- Holds the push-in main landing gear of a foam model aeroplane, and anchors the rear post of the clamp that holds the wing.
- Datum: roof of a recess in the foam belly, 26 × 16 mm and 1.2 mm deep, on the axis of the post. x forward, z up. The recess runs from x = −5.7 to 20.5. An 8 mm hole leads up from it to the post, and the mount is glued in.
- Clamp post: 4.4 mm, foot at z = 20.3. A 2 mm screw with a 3.8 mm head is driven up into it from below; the post pulls up with 12 N at most.
- Landing gear: 1 mm spring wire, bent to a flat U at z = −1.9. Crossbar at x = 8; legs 11.1 mm apart there and 12 mm at x = 18.5, where they turn outward.
- The buyer pushes the U in from the front by hand. It must stay in over bumps, yet pull out for packing.
- Landing: 1.5 N up at either wheel, 50 mm off centre.
- 50,000 a year.

Foam bears little pressure, so the mount starts as a plate of 22 × 15.6 mm. It goes in from below, and the post's pull presses it home: 12 N over some 300 mm² is 0.04 MPa on average. A hollow tower, 7.8 mm at its foot, rises to a shallow cup for the post; its 5.4 mm bore lets screw and driver through. The post pulls 6.4 mm behind the middle of the plate's bearing area, which tilts the mount with 12 × 6.4 = 77 N mm. If the tower, 22 mm deep in the foam, takes half of that, the plate's rear edge still bears 0.08 MPa. EPP foam of 30 g/l carries some 0.1 MPa, so it holds, with little to spare.

The wire slides into a slot 12.2 mm wide and 1.1 mm high. That is narrower than the splayed legs, so they grip. With one wheel down, the near leg pushes up with 1.5 × 56 / 12 = 7 N, and the slot's 1.2 mm roof has the foam behind it.

Grip alone could shake loose. A finger 3 mm wide, cut free in the floor, carries a 0.4 mm barb that snaps up ahead of the crossbar. Its ramps are 14° going in and 34° coming out, so it goes in easily and comes out with a firm pull.

ABS, injection moulded, with one slide for the slot.

The part in FreeCAD (millimetres):

```python
"""Gear mount."""

import math

import FreeCAD as App
import Part
from FreeCAD import Vector

DRAFT = 1.0  # degrees, mouldings and foam pockets
WALL, STOUT_WALL = 1.0, 1.2  # plastic mouldings; those that carry the wing, the gear and the elevators
POSTS, POST_D, POST_Z = (-9.5, 43, 101), 4.4, 68.5
POST_CUP_H = 1.5
CLAMP_SCREW = (2, 8)
WIRE_D, WIRE_R = 1, 2
MAIN_X = 9
GEAR_TONGUE_X, GEAR_TONGUE_Y, GEAR_TONGUE_Z = -1.5, 6, 46.3
MOUNT_REAR, MOUNT_HALF, MOUNT_TOP, TOWER_D = -15, 7.8, 48.1, 7.8
CATCH_W, CATCH_L, CATCH_HIGH, CATCH_SLIT = 3, 6.5, 0.4, 1  # a sprung catch in the mount's floor snaps up ahead of the tongue's crossbar
SPLAY = 0.45  # the springy legs of the tongue open by so much, and their slot squeezes them parallel


def polygon(corners):
    return Part.makePolygon([Vector(*p) for p in corners + corners[:1]])


def plan(x0, x1, half, z, corner=0):
    """The outline of a level rectangle from x0 to x1 at the height z."""
    if not corner:
        return polygon([(x0, -half, z), (x1, -half, z), (x1, half, z), (x0, half, z)])
    centres = [(x1 - corner, half - corner), (x0 + corner, half - corner),
               (x0 + corner, corner - half), (x1 - corner, corner - half)]
    arcs = [Part.makeCircle(corner, Vector(x, y, z), Vector(0, 0, 1), 90 * i, 90 * i + 90)
            for i, (x, y) in enumerate(centres)]
    edges = []
    for arc, following in zip(arcs, arcs[1:] + arcs[:1]):
        edges += [arc, Part.makeLine(arc.Vertexes[-1].Point, following.Vertexes[0].Point)]
    return Part.Wire(edges)


def drafted(x0, x1, half, z0, z1, corner=0, draft=DRAFT):
    """A block that has the given plan at z0 and narrows toward z1."""
    less = abs(z1 - z0) * math.tan(math.radians(draft))
    ends = [plan(x0, x1, half, z0, corner),
            plan(x0 + less, x1 - less, half - less, z1, corner and max(corner - less, 0.2))]
    return Part.makeLoft(ends, True, True)


def pin(x, y, d, z0, z1):
    """An upright round pin of diameter d at z0 that narrows toward z1."""
    high = abs(z1 - z0)
    return Part.makeCone(d / 2, d / 2 - high * math.tan(math.radians(DRAFT)), high,
                         Vector(x, y, z0), Vector(0, 0, z1 - z0))


def lead_in(x, y, d, z, way, size=0.3):
    """The chamfer at the mouth of an upright hole of diameter d that runs from z along way (1 or -1)."""
    return Part.makeCone(d / 2 + size, d / 2 - 0.2, size + 0.2, Vector(x, y, z), Vector(0, 0, way))


def post_cup(x):
    return [pin(x, 0, POST_D + 0.3, POST_Z + POST_CUP_H, POST_Z),
            lead_in(x, 0, POST_D + 0.3, POST_Z + POST_CUP_H, -1),
            Part.makeCylinder((CLAMP_SCREW[0] + 0.2) / 2, WALL + 2, Vector(x, 0, POST_Z - WALL - 1))]


def gear_slot(out):
    x0, mouth = GEAR_TONGUE_X - WIRE_D / 2, MAIN_X - WIRE_R
    half, high = GEAR_TONGUE_Y + WIRE_D / 2 - SPLAY + 0.05, WIRE_D / 2 + 0.05
    stations = [(x0, 0, 0), (mouth - 0.4, 0.03, 0.07), (mouth, 0.3, 0.2), (mouth + out, 0.6, 0.5)]
    wires = [polygon([(x, s * (half + dy), GEAR_TONGUE_Z + t * (high + dz))
                      for s, t in ((-1, -1), (1, -1), (1, 1), (-1, 1))])
             for x, dy, dz in stations]
    return Part.makeLoft(wires, True, True)


SLOT_FLOOR = GEAR_TONGUE_Z - WIRE_D / 2 - 0.05


def catch_window():
    """In the mount's roof, over the rear face of the catch."""
    return drafted(GEAR_TONGUE_X - WIRE_D / 2 - 0.1, GEAR_TONGUE_X + 0.95, CATCH_W / 2 + 0.15, MOUNT_TOP + 1, SLOT_FLOOR)


def make_gear_mount():
    """The main gear's tongue springs into its slot and over the catch; the mount's tower takes the clamp's rear post.

    Drawn in the aircraft's frame: the brief's datum lies at x = -9.5, z = 48.2, a glue line of 0.1 above the plate.
    """
    base, under = MOUNT_TOP - STOUT_WALL, SLOT_FLOOR - STOUT_WALL - 0.05
    end, root = GEAR_TONGUE_X + 0.15, GEAR_TONGUE_X + CATCH_L
    barb = [(0, -0.3), (0, 0), (0.6, CATCH_HIGH), (1, CATCH_HIGH), (2.8, -0.05), (2.8, -0.3)]  # ramps of 34 degrees out and 14 in

    mount = drafted(MOUNT_REAR, MAIN_X - WIRE_R, MOUNT_HALF, base, MOUNT_TOP, 0.8)
    mount = mount.fuse(drafted(end - CATCH_SLIT - STOUT_WALL, MAIN_X - WIRE_R, MOUNT_HALF, base, under, 0.8))
    mount = mount.fuse(pin(POSTS[0], 0, TOWER_D, base, POST_Z + POST_CUP_H)).removeSplitter()

    hollow = pin(POSTS[0], 0, TOWER_D - 2 * STOUT_WALL, base, POST_Z - WALL)
    for tool in [hollow, *post_cup(POSTS[0]), gear_slot(5), catch_window()]:
        mount = mount.cut(tool)

    slit = drafted(end - CATCH_SLIT, root, CATCH_W / 2 + CATCH_SLIT, under, SLOT_FLOOR, draft=0)
    mount = mount.cut(slit.cut(drafted(end, root + 1, CATCH_W / 2, under, SLOT_FLOOR, draft=0)))

    profile = polygon([(end + u, -CATCH_W / 2, SLOT_FLOOR + up) for u, up in barb])
    return mount.fuse(Part.Face(profile).extrude(Vector(0, CATCH_W, 0))).removeSplitter()


result = make_gear_mount()
Part.show(result)
```
